Links the piston of a 20 mm air cylinder to two levers. Datum: the axis of the levers' shared 3 mm × 10 mm hardened pin, across the rod; distances run rearward with the piston at its rear stop.
- The levers' forks are 4 mm thick together. They swing 10.9 degrees each way and, within the rod's width, reach 4.1 mm behind the pin.
- They work in a slot 11 mm wide that ends 5 mm behind the datum.
- Beyond it, an 8 mm hole in hard anodised aluminium guides the rod up to 17.5 mm. A lip seal sits in it from 7 to 9.8 mm, and the rod is pushed in through that seal.
- Piston: an 8 mm socket from 24.5 to 27.5 mm, held by an M4 screw that reaches 8.3 mm into the rod.
- Travel: 5 mm forward. Force: 220 N pushing, 185 N pulling.
- Number needed: 10,000 a year.

The seal asks for a smooth, rust-free shank and the rest is turning and threading, so I choose free-cutting 303 stainless. It is turned from bar, the head is milled and reamed, and the shank is ground to 7.94 mm. That leaves 0.06 mm in the hole, part of which the anodising takes up.

The head is 12 mm across with flats 10 mm apart, 0.5 mm clear of the slot's walls. The pin is pressed in flush with the flats, and those walls would stop it if it crept. The clevis is 4.4 mm wide and runs 4.5 mm behind the pin, 0.4 mm clear of the forks.

It cuts slightly into the neck behind the head, which is the weakest section: 220 N / 14.6 mm² = 15 MPa. The neck gives the grinding wheel its run-out and ends 1.5 mm short of the seal.

The rear end tapers over 1 mm to open the seal's lip without cutting it. An M4 thread 10 mm deep takes the piston's screw.

The model, in CadQuery:

```python
"""Rod. The nose is at z = 0."""

import math
import cadquery as cq

LEAD_IN = 0.3
DRILL_POINT = 140
PITCH = {3: 0.5, 4: 0.7, 5: 0.8}  # ISO 261 coarse
TAP_RUN_OUT = 3  # pitches drilled beyond a blind thread
ROD_D, ROD_PLAY = 8, 0.06  # hard anodising takes 0.025 of the play
CROSS_PIN_D, CROSS_PIN_L, CROSS_PIN_PRESS = 3, 10, 0.01  # ISO 8734; the walls of the lever slot shut it in
ROD_L, ROD_NOSE, ROD_LEAD_L = 30.5, 3, 1
ROD_HEAD_D, ROD_HEAD_L, ROD_FLATS = 12, 7, CROSS_PIN_L
ROD_NECK_D, ROD_NECK_W = 7.7, 1.5  # run-out for the grinding wheel
CLEVIS_W, CLEVIS_DEPTH = 4.4, 7.5
SCREW_THREAD = 4
ROD_THREAD_DEPTH = 10
UP = (True, True, False)


def point_length(d):
    return d / 2 / math.tan(math.radians(DRILL_POINT / 2))


def tap_drill(thread):
    return thread - PITCH[thread]


def tap_drill_depth(thread, depth):
    return depth + TAP_RUN_OUT * PITCH[thread]


r = (ROD_D - ROD_PLAY) / 2
drill_d = tap_drill(SCREW_THREAD)
drill_end = ROD_L - tap_drill_depth(SCREW_THREAD, ROD_THREAD_DEPTH)
pin_hole_d = CROSS_PIN_D - CROSS_PIN_PRESS

# turned outside and threaded bore
rod = (
    cq.Workplane("XZ")
    .polyline([
        (0, 0),
        (ROD_HEAD_D / 2 - LEAD_IN, 0),
        (ROD_HEAD_D / 2, LEAD_IN),
        (ROD_HEAD_D / 2, ROD_HEAD_L - LEAD_IN),
        (ROD_HEAD_D / 2 - LEAD_IN, ROD_HEAD_L),
        (ROD_NECK_D / 2, ROD_HEAD_L),
        (ROD_NECK_D / 2, ROD_HEAD_L + ROD_NECK_W),
        (r, ROD_HEAD_L + ROD_NECK_W),
        (r, ROD_L - ROD_LEAD_L),
        (r - LEAD_IN, ROD_L),
        (SCREW_THREAD / 2, ROD_L),
        (SCREW_THREAD / 2, ROD_L - ROD_THREAD_DEPTH),
        (drill_d / 2, ROD_L - ROD_THREAD_DEPTH),
        (drill_d / 2, drill_end),
        (0, drill_end - point_length(drill_d)),
    ])
    .close()
    .revolve(360, (0, 0), (0, 1))
)

# flats and clevis slot
rod = (
    rod
    .intersect(cq.Workplane("XY").box(2 * ROD_HEAD_D, ROD_FLATS, ROD_L, centered=UP))
    .cut(cq.Workplane("XY").box(2 * ROD_HEAD_D, CLEVIS_W, CLEVIS_DEPTH, centered=UP))
)

# cross pin hole
rod = (
    rod
    .copyWorkplane(cq.Workplane("XZ", origin=(0, -ROD_FLATS / 2, ROD_NOSE)))
    .pushPoints([(0, 0)])
    .cskHole(pin_hole_d, pin_hole_d + 2 * LEAD_IN, 90)
)

result = rod
```
